The cup of a stovetop coffee maker needs a loose cover that keeps spits in while it brews and lifts off easily. Heights are from the top of the cup's rim, a roll 3 mm thick between 39.6 and 42.6 mm radius. On the axis, the capped end of the coffee outlet stands at -6.3 mm. The cover carries a folding wire pull whose tab, 26 mm long and 2.1 mm high, needs a flat seat; folded, the pull reaches 20 mm from the centre and must lie below the rim for packing. The cup must stay at room pressure while coffee and steam flow in. The pot packs into a cylinder of 47.5 mm radius. 20,000 covers are made a year.

A dished lid centres itself and gives the folded pull a place to lie, so one shallow draw in 0.4 mm grade 2 titanium does both jobs. The dish's radius is 39.3 mm, 0.3 mm clear of the cup's wall. It is 4.5 mm deep, which leaves 1.8 mm above the coffee outlet. The pull's tab then ends 2 mm below the rim.

The flange rests on the rolled rim and reaches 42.8 mm radius, just past the roll. Its edge droops slightly and is ground round, since fingers come near it.

Three 2 mm holes, 28 mm from the centre, vent the cup. They are pierced in the flat of the dish, away from its drawn radius, and outside the area that the folded pull covers.

CAD program (CadQuery, mm):

```python
"""Lid."""

import math

import cadquery as cq

SHEET = 0.4  # thickness
LID_R = 42.8
DISH_R = 39.3
DISH_DEPTH = 4.5
DISH_CORNER = 1.6
DROOP_W, DROOP, DROOP_R, EDGE_R = 1, 0.3, 3, 0.15
VENT_D, VENT_AT, VENT_STEP, VENTS = 2, 28, 10, 3

droop_angle = math.atan2(DROOP, DROOP_W)
droop_at = LID_R - DROOP_W

# corners of the half section; the last figure of each is its bend radius
LID = [
    (0, -DISH_DEPTH, 0),
    (DISH_R, -DISH_DEPTH, DISH_CORNER),
    (DISH_R, 0, DISH_CORNER),
    (droop_at, 0, DROOP_R),
    (LID_R, -DROOP, EDGE_R),
    (LID_R, -DROOP + SHEET / math.cos(droop_angle), EDGE_R),
    (droop_at + SHEET * math.tan(droop_angle / 2), SHEET, DROOP_R + SHEET),
    (DISH_R - SHEET, SHEET, DISH_CORNER + SHEET),
    (DISH_R - SHEET, -DISH_DEPTH + SHEET, DISH_CORNER - SHEET),
    (0, -DISH_DEPTH + SHEET, 0),
]

section = cq.Sketch().polygon([(x, z) for x, z, _ in LID + LID[:1]])
for x, z, radius in LID[1:-1]:
    corner = cq.selectors.NearestToPointSelector((x, z, 0))
    section = section.reset().vertices(corner).fillet(radius)
section.reset()

vents = (
    cq.Workplane("XY")
    .polarArray(VENT_AT, -VENT_STEP, VENT_STEP, VENTS, fill=False)
    .circle(VENT_D / 2)
    .extrude(-2 * DISH_DEPTH)
)

lid = (
    cq.Workplane("XZ")
    .placeSketch(section)
    .revolve(360, (0, 0, 0), (0, 1, 0))
    .cut(vents)
)

result = lid
```
